Design the fixed pole of a wet solenoid, which also closes the valve body's end. Distances run outward from the body's end face.

- Body: M19 x 1 from -10 to -3.4, then a seat 20.3 across for a 15.54 x 2.62 O-ring.
- A spring 9 across stands on a washer whose top is at -12.5; it must be 12 long.
- A 4 mm hexagon push pin runs through and moves 2 mm.
- A non-magnetic ring, 20 outside, is brazed on; its socket is 18.4 across, from 17.4 to 21.4.
- Armature: 15.9 across, face at 22.0, with a nose 11.5 across and 1.2 long. It moves 2 mm inward and stops on a 0.2 shim.
- The pull must start against 9 N of spring and have risen steeply after 1 mm, when 21 N of flow force joins in.
- A coil with a 20.1 bore slides over; its end recess is 28.5 across and 4 deep.
- 157 bar inside. 20,000 a year.

Flux has to pass through this piece, so it is mild steel, turned from 24 mm hexagon bar. The hexagon is 3.5 high and fits in the coil's recess.

The stop face lies at 19.8: the armature's 22.0 less 2 mm of travel and the 0.2 shim. A flat face alone would start 2.2 mm from the armature. A rim 1.6 high, bored to 16.1, therefore reaches to within 0.6 mm of it and gives the starting pull. A recess 11.7 across and 1.2 deep takes the armature's nose. The nose arrives at its mouth after 1 mm of travel, which raises the pull where the flow force begins.

The rim's outside is the 18.4 spigot for the brazed ring, 4 mm long. At the other end a 9.6 pocket with its floor at -0.5 sets the spring to 12 mm. The 4.8 bore clears the pin's corners and lets oil pass along its flats. The 16.2 neck squeezes the O-ring by 22%.

The model, in build123d:

```python
"""Pole."""

from build123d import *

UP = (Align.CENTER, Align.CENTER, Align.MIN)
SIDES = (-1, 1)
BODY_L = 70
END = BODY_L / 2
ISO_BOLTS = [(0, 0), (40.5, -0.75), (40.5, 31.75), (0, 31)]
ISO_PORTS = {"P": (21.5, 25.9), "A": (12.7, 15.5), "B": (30.2, 15.5), "T": (21.5, 5.1)}
MID_X, MID_Y = ISO_BOLTS[1][0] / 2, ISO_BOLTS[3][1] / 2
PORTS = {name: (x - MID_X, MID_Y - y) for name, (x, y) in ISO_PORTS.items()}
CENTRE = PORTS["P"][0]  # port P's place along the body, from its middle; the seats of the spring washers lie symmetric about it
SEAT = 22.75
END_THREAD = 19
SEAL_DEEP = 3.4
NECK_D = 16.2
STROKE = 2
STEM_L = 4.5
STAR_T = 1
SPRING_L = 12
SPIGOT_L, HEX_AF, POCKET_D, EDGE = 9, 24, 9.6, 0.5
POLE_SEAT, PLUG_SEAT = [SEAT + s * CENTRE - END for s in SIDES]
POLE_POCKET, PLUG_POCKET = [seat + STAR_T + SPRING_L for seat in (POLE_SEAT, PLUG_SEAT)]
TUBE_D = 20
POLE_HEX = 3.5
POLE_BORE = 4.8
COLLAR_BORE, COLLAR_L = 16.1, 1.6  # the pole's rim gives the pull that starts the spool
NOSE_BORE = 11.7
NOSE_L = 1.2
PUSH_L = 29.8
SHIM_T = 0.2
PUSH_Z = POLE_SEAT + STEM_L
ARMATURE_Z = PUSH_Z + PUSH_L + NOSE_L
POLE_Z = ARMATURE_Z - STROKE - SHIM_T
LAP_D = 18.4
LAP_L = 4
GAP_RING_Z = POLE_Z + COLLAR_L - LAP_L
SPIGOT = [(END_THREAD - 3 * EDGE, -SPIGOT_L), (END_THREAD, 1.5 * EDGE - SPIGOT_L), (END_THREAD, -SEAL_DEEP), (NECK_D, -SEAL_DEEP), (NECK_D, 0)]


def section(points):
    """The half section of a round piece about z, from (diameter, z) points."""
    with BuildSketch(Plane.XZ) as half:
        Polygon(*[(d / 2, z) for d, z in points], align=None)
    return half.sketch


def hexagon_spigot(hexagon):
    """The thread, the O-ring's neck and the hexagon."""
    with BuildPart() as spigot:
        with BuildSketch():
            RegularPolygon(HEX_AF / 2, 6, major_radius=False)
        extrude(amount=hexagon)
        revolve(section([(0, -SPIGOT_L), *SPIGOT, (0, 0)]), Axis.Z)
    return spigot.part


collar = [(LAP_D, GAP_RING_Z), (LAP_D, POLE_Z + COLLAR_L), (COLLAR_BORE, POLE_Z + COLLAR_L), (COLLAR_BORE, POLE_Z)]
recess = [(NOSE_BORE, POLE_Z), (NOSE_BORE, POLE_Z - NOSE_L), (0, POLE_Z - NOSE_L)]
with BuildPart() as pole:
    add(hexagon_spigot(POLE_HEX))
    revolve(section([(0, POLE_HEX), (TUBE_D, POLE_HEX), (TUBE_D, GAP_RING_Z), *collar, *recess]), Axis.Z)
    with Locations((0, 0, -SPIGOT_L)):
        Cylinder(POCKET_D / 2, SPIGOT_L + POLE_POCKET, align=UP, mode=Mode.SUBTRACT)
    Hole(POLE_BORE / 2)

result = pole.part
```
